Ailerons and rudder of a drone turn on plastic bushes. Each bush needs a bracket that holds it ahead of a fixed web, and that can be released from outside so the surface comes off.

Datum: hinge axis, x toward the web.

- Bush: 10 mm outside diameter, 4.5 mm long, with a 15 mm flange on one side.
- Web: 4 mm thick, near face at x = 32 mm, with a slot of 4.96 x 11.2 mm, its long side across the hinge axis.
- Behind the web sits a block, 12 mm deep, with a passage of 5.06 x 11.2 mm in line with the slot. An M2.5 screw crosses it at x = 42 mm, parallel to the slot's long side.
- The moving surface leaves a 7 mm wide gap round the bracket.

Load: 200 N in any direction across the axis. Outdoor use. 480 a year.

A flat profile does the whole job, so I laser-cut it from 4.76 mm aluminium 6061-T6, which resists weather unpainted. The plate passes the 4.96 mm slot and leaves over 1 mm a side in the surface's gap. It also covers the bush's 4.5 mm length.

The eye is 16 mm across with a reamed 10 mm bore, chamfered for pressing in the bush. An 11 mm tongue runs through web and block to x = 48. Shoulders 20 mm wide stop it at x = 32, so the hinge line sets itself. The tongue's tip is chamfered 1.5 mm to find the slot.

The tongue is tapped M2.5 across its width at x = 42. One screw locks it, and taking that out frees the bracket.

Sideways, 200 N × 32 mm / 96 mm³ gives 67 MPa, well under the alloy's 276 MPa yield.

The model, in FreeCAD:

```python
"""Large hinge bracket."""

import math
import FreeCAD as App
import Part
from FreeCAD import Vector

PLY4 = 4
LEAD_IN = 0.5
FLAP_WEB = 32
HINGE_PLATE = 4.76
HINGE_TONGUE = 11
BUSH_D = 10
HINGE_BLOCK_X = 12
HINGE_SCREW = 2.5
Y = Vector(0, 1, 0)


def lead_in(d, z, size=LEAD_IN):
    """A chamfer at the mouth of a bore."""
    return Part.makeCone(d / 2, d / 2 + size, size, Vector(0, 0, z - size))


def bracket_outline(web):
    """An eye for the hinge bush, shoulders that bear on the web, and a tongue that passes through it."""
    eye = 8
    bevel = 1.5
    half = HINGE_TONGUE / 2
    end = web + PLY4 + HINGE_BLOCK_X
    side = [
        (math.sqrt(eye**2 - half**2), half),
        (web - 3, half),
        (web - 3, 10),
        (web, 10),
        (web, half),
        (end - bevel, half),
        (end, half - bevel),
    ]
    points = [Vector(x, -y, 0) for x, y in side] + [Vector(x, y, 0) for x, y in reversed(side)]
    arc = Part.Arc(points[-1], Vector(-eye, 0, 0), points[0])
    return Part.Face(Part.Wire(Part.makePolygon(points).Edges + [arc.toShape()]))


outline = bracket_outline(FLAP_WEB)
outline.translate(Vector(0, 0, -HINGE_PLATE / 2))
bracket = outline.extrude(Vector(0, 0, HINGE_PLATE))
bracket = bracket.cut(Part.makeCylinder(BUSH_D / 2, HINGE_PLATE + 2, Vector(0, 0, -HINGE_PLATE / 2 - 1)))
bracket = bracket.cut(lead_in(BUSH_D, HINGE_PLATE / 2))
screw_x = FLAP_WEB + PLY4 + HINGE_BLOCK_X / 2
bracket = bracket.cut(
    Part.makeCylinder(HINGE_SCREW / 2, HINGE_TONGUE + 2, Vector(screw_x, -HINGE_TONGUE / 2 - 1, 0), Y)
)

result = bracket
Part.show(result)
```
